- Carries the toothed steel cores and ring magnets of a stepper rotor on its shaft.
- Datum: the step where the shaft grows from 8 mm to its 10.03 js6 seat. The seat runs from 0 to 28 mm.
- Cores and magnets fill 0 to 26 mm. The cores' bore is 15 mm, with a tongue 2.98 mm wide that reaches in to 6.5 mm from the axis. All tongues must line up.
- Loose rings on the shaft end at -2 mm in front and begin at 28 mm behind.
- In front, a fixed bore of 22 mm surrounds the shaft up to -1 mm.
- The magnets' flux must not leak into the steel shaft.
- Torque: 0.77 N m, reversing. The rotor may run 80 K above room temperature.
- 6,000 a year.

The flux rules out steel and the heat rules out plastic, so this is aluminium, turned from bar. Bore, shoulder and the cores' seat are cut in one holding, to run true.

The outside is 14.95 mm, a slip fit for gluing. With a 10 H6 bore the press on the shaft is at least 0.016 mm. Aluminium outgrows steel by about 0.009 mm at 80 K, so it still grips.

A flange 19 mm across and 2 mm thick stops the first core, and clears the fixed bore by 1.5 mm a side. Inside it the bore drops to 8.1 mm, and that shoulder stops on the shaft's step. The sleeve is 29 mm long and ends 1 mm short of the rear ring.

A 3 mm keyway along its whole length lines up the tongues. Its floor lies 6.3 mm from the axis, which leaves 1.3 mm of wall.

The model, in build123d:

```python
"""Rotor sleeve. Z runs to the rear from the flange's front face, which lies 2 mm in front of the shaft's step."""

from build123d import *

LEAD = 0.4
KEY_ROOM = 0.2
UNDERCUT_W = 0.8
UNDERCUT = 0.15
CORE_BORE, CORE_PLAY, SLEEVE_L, SLEEVE_FLANGE_D, SLEEVE_FLANGE_T = 15, 0.05, 29, 19, 2
CORE_KEY_W = 3
CORE_KEY_TO = 6.5
CORE_SEAT_D = 10
SPACER_BORE = 8.1


def turned(profile):
    """A body of revolution about Z from (radius, z) points."""
    with BuildPart() as body:
        with BuildSketch(Plane.XZ):
            Polygon(*profile, align=None)
        revolve(axis=Axis.Z)
    return body.part


def seat(d, depth, lead=LEAD):
    """A flat-bottomed bore with a lead-in, sunk from z = 0."""
    return turned([(0, 0), (d / 2 + lead, 0), (d / 2, -lead), (d / 2, -depth), (0, -depth)])


def undercut(r, z):
    """The relief beside a shoulder, on a turned seat of radius r."""
    return turned([(r - UNDERCUT, z), (r + 0.1, z), (r + 0.1, z + UNDERCUT_W), (r - UNDERCUT, z + UNDERCUT_W)])


def from_top(z, points=((0, 0),)):
    return [Pos(x, y, z) for x, y in points]


def from_below(z, points=((0, 0),)):
    return [Pos(x, y, z) * Rot(180, 0, 0) for x, y in points]


r, flange = (CORE_BORE - CORE_PLAY) / 2, SLEEVE_FLANGE_D / 2
depth = SLEEVE_L - SLEEVE_FLANGE_T
with BuildPart() as sleeve:
    add(turned([(0, 0), (flange, 0), (flange, SLEEVE_FLANGE_T), (r, SLEEVE_FLANGE_T), (r, SLEEVE_L - LEAD), (r - LEAD, SLEEVE_L), (0, SLEEVE_L)]))
    add(undercut(r, SLEEVE_FLANGE_T), mode=Mode.SUBTRACT)
    with Locations(from_top(SLEEVE_L)):  # the reamed bore ends in a shoulder, which stops on the shaft's seat
        add([seat(CORE_SEAT_D, depth - 0.5, 0.3), seat(CORE_SEAT_D - 0.2, depth, 0.3)], mode=Mode.SUBTRACT)
    with Locations(from_below(0)):
        add(seat(SPACER_BORE, SLEEVE_FLANGE_T, 0.3), mode=Mode.SUBTRACT)
    with Locations((CORE_KEY_TO - KEY_ROOM, 0)):  # keyway
        Box(flange, CORE_KEY_W, SLEEVE_L, align=(Align.MIN, Align.CENTER, Align.MIN), mode=Mode.SUBTRACT)

result = sleeve.part
```
